- Fixed half of the coupling for an aircraft's left front rotor arm; the arm comes off by hand. 150 a year.
- Datum: the end of the wing's boom, a carbon tube 25 mm outside and 23 mm inside. A 4 mm dowel crosses it 25 mm inboard, level, from 0° to 180°. Angles run anticlockwise as seen from the arm, and 90° is up.
- The arm's plug has a nose of 22.95 mm from 6 to 40 mm outboard, then a 26.5 mm rim. An M28 × 1 collar pulls that rim home, over the last 11 mm.
- Two 3 mm keys stand out from the nose at 30.5 mm, at 0° and 60°. The other arms' second keys are at 90, 120 and 150° and must not enter.
- A round connector has a 22 mm flange at 4 to 5 mm and an 18.9 mm body behind it. A 3 mm pin at −4 mm, at 0°, sets its angle.
- An O-ring, 26 × 1.5 mm, must brake the collar, whose bore over the ring is 28.8 mm.
- The motor lifts with 65 N, 336 mm out.

Everything here is round about one axis, and the nose's fit matters most, so I turn the socket from 6061-T6 bar.

A spigot of 22.9 mm is glued 45 mm deep into the boom and crossed by the dowel, which also sets its angle, but for half a turn: the 60° slot must lie above the dowel when the glue sets, or the motor would hang upside down. At the boom's end the moment is 65 N × 336 mm = 21.8 N m. On the 22.9 × 19 section that makes 35 MPa, a small part of the alloy's strength.

The 23 mm bore takes the nose with 0.05 mm of play, so the nose carries the bending and the thread only holds. The outside is 28 mm, threaded from 28 to 40 mm. A 3 mm relief behind the thread, 26.4 mm across, houses the O-ring. Under the collar's bore that leaves 1.2 mm, which squeezes the ring by a fifth.

Two slots, 3.1 mm wide, run in from the open end at 0° and 60°. Only this arm's keys match them. The bore of 19 mm passes connector and leads.

CAD program (FreeCAD, mm):

```python
"""Left front arm socket."""

import FreeCAD as App
import Part
from FreeCAD import Vector

SLIP = 0.1
TUBE_WALL = 1
BOOM_D = 25
ARM_D = 30
THREAD_D = 28
SOCKET_L, SOCKET_FLOOR, SOCKET_BORE, SOCKET_THREAD, RELIEF = 40, 4, 23, 28, 3
SOCKET_SPIGOT = 45
BOOM_PIN_Z = -25
CROSS_PIN = 4
PIN_PLAY = 0.03
PLUG_BORE = 19
KEY_Z = 30.5
KEY_D = 3
KEY_PRESS = 0.03
CORNER_CODES = {"Left front": 60, "Left rear": 90, "Right front": 120, "Right rear": 150}  # angle between an arm's two keys: it fits no other socket
CLOCK_Z = (-4, 13)


def rod_x(x, y, z, d):
    return Part.makeCylinder(d / 2, x[1] - x[0], Vector(x[0], y, z), Vector(1, 0, 0))


def turned(profile):
    """Half a section through the z axis, from (radius, z) corners."""
    return Part.Face(Part.makePolygon([Vector(r, 0, z) for r, z in profile + profile[:1]]))


LEAD, EDGE = 0.5, 0.3  # lead-in chamfers, broken edges
THREAD_ROOT = THREAD_D - 1.6


def cross_hole(z):
    return rod_x((-ARM_D, ARM_D), 0, z, CROSS_PIN + PIN_PLAY)


code = CORNER_CODES["Left front"]

spigot, way, bore, outer = (BOOM_D - 2 * TUBE_WALL - SLIP) / 2, PLUG_BORE / 2, SOCKET_BORE / 2, THREAD_D / 2
socket = turned([(way, -SOCKET_SPIGOT), (spigot - LEAD, -SOCKET_SPIGOT), (spigot, LEAD - SOCKET_SPIGOT), (spigot, 0), (outer - EDGE, 0), (outer, EDGE),
                 (outer, SOCKET_THREAD - RELIEF), (THREAD_ROOT / 2, SOCKET_THREAD - RELIEF), (THREAD_ROOT / 2, SOCKET_THREAD), (outer, SOCKET_THREAD),
                 (outer, SOCKET_L - 0.8), (outer - 0.8, SOCKET_L), (bore + LEAD, SOCKET_L), (bore, SOCKET_L - LEAD), (bore, SOCKET_FLOOR), (way, SOCKET_FLOOR)])
socket = socket.revolve(Vector(0, 0, 0), Vector(0, 0, 1), 360)

# the keys' slots
half = (KEY_D + SLIP) / 2
end = Part.Arc(Vector(0, -half, KEY_Z), Vector(0, 0, KEY_Z - half), Vector(0, half, KEY_Z)).toShape()
sides = Part.makePolygon([Vector(0, half, KEY_Z), Vector(0, half, KEY_Z + SOCKET_L),
                          Vector(0, -half, KEY_Z + SOCKET_L), Vector(0, -half, KEY_Z)])
slot = Part.Face(Part.Wire([end] + sides.Edges)).extrude(Vector(THREAD_D, 0, 0))
socket = socket.cut(slot)
socket = socket.cut(slot.rotated(Vector(0, 0, 0), Vector(0, 0, 1), code))

socket = socket.cut(rod_x((0, THREAD_D), 0, CLOCK_Z[0], KEY_D - KEY_PRESS))
socket = socket.cut(cross_hole(BOOM_PIN_Z))

result = socket.removeSplitter()
Part.show(result)
```
